- 1,500 a year, one per servo: the fixed axle of an intermediate gear.
- Datum: top face of the aluminium post that carries it, z = 0.
- Post: hole 2.5 across and 3.8 deep, open below into a room where a motor pinion spins; the pinion's top is at z = -4.1.
- A 0.2 shim with a 3 mm hole lies on the post.
- Gear: hub bore 3, z = 0.2 to 4.9, 800 rpm, greased.
- Cover: steel bush, bore 2, from z = 5.0 to 8.5. The cover is lifted off for service, and the pin stays in the post.
- Stall loads on the gear: 460 N sideways at z = 3.8, and 130 N the opposite way at z = -3.5.

Taking moments about the post's top, the cover end carries (460 × 3.8 + 130 × 3.5) / 5.8 = about 380 N. Most of the load therefore goes into the cover, and the post sees little.

I turn the pin from 100Cr6, harden it and grind it, since the gear runs directly on it. The foot is 2.52 thick, 0.02 over its hole, and 3 long, so it ends 1.1 above the spinning pinion. The body is 2.97, and its step down to the foot is a shoulder that sets the height when the pin is pressed in.

At the top, a cone leads the gear on and ends level with the hub at z = 4.9. The end is 1.97 thick and reaches 6.7, which gives about 1.4 mm of contact in the bush. Bending where it leaves the cone is 380 × 0.9 / 0.75 = 460 MPa, which hardened bearing steel carries.

The part in build123d (millimetres):

```python
"""Bell pin. Its foot is pressed into the post, here called the hood, up to the shoulder at z = 0. Heights named _Z are the closed servo's; the post's top is at HOOD_Z."""

from build123d import *

BREAK, LEAD_IN = 0.2, 0.3
RUN = 0.03
PRESS = 0.02
SHIM_T = 0.2
PINION_2_Z = 44.6
PINION_2_H = 4.7
BELL_BORE = 3  # the smallest bore that can be ground, so the pins are thicker inside the gears than at their ends
PIN_TOP_Z = 51.1
BELL_END_D = 2
PIN_FOOT_D, PIN_FOOT_L = 2.5, 3  # the bell pin's pressed foot
HOOD_Z = PINION_2_Z - SHIM_T


def half_section(*corners):
    """Half the section of a round piece, from (diameter, z) corners."""
    with BuildSketch(Plane.XZ) as section:
        Polygon(*[(d / 2, z) for d, z in corners], align=None)
    return section.sketch


def pin_head(bore, end_d, gear_top, top):
    """Corners of a pin's upper end: a cone leads the gears on, and the end enters a bush of the top cover."""
    body, end = bore - RUN, end_d - RUN
    return [(body, gear_top - (body - end) / 2), (end, gear_top), (end, top - BREAK), (end - 2 * BREAK, top)]


BELL_PIN_HEAD = pin_head(BELL_BORE, BELL_END_D, PINION_2_Z + PINION_2_H - HOOD_Z, PIN_TOP_Z - HOOD_Z)

with BuildPart() as pin:
    foot = PIN_FOOT_D + PRESS
    revolve(half_section(
        (0, -PIN_FOOT_L), (foot - 2 * LEAD_IN, -PIN_FOOT_L), (foot, LEAD_IN - PIN_FOOT_L), (foot, 0), (BELL_BORE - RUN, 0), *BELL_PIN_HEAD, (0, PIN_TOP_Z - HOOD_Z)), Axis.Z)

result = pin.part
```
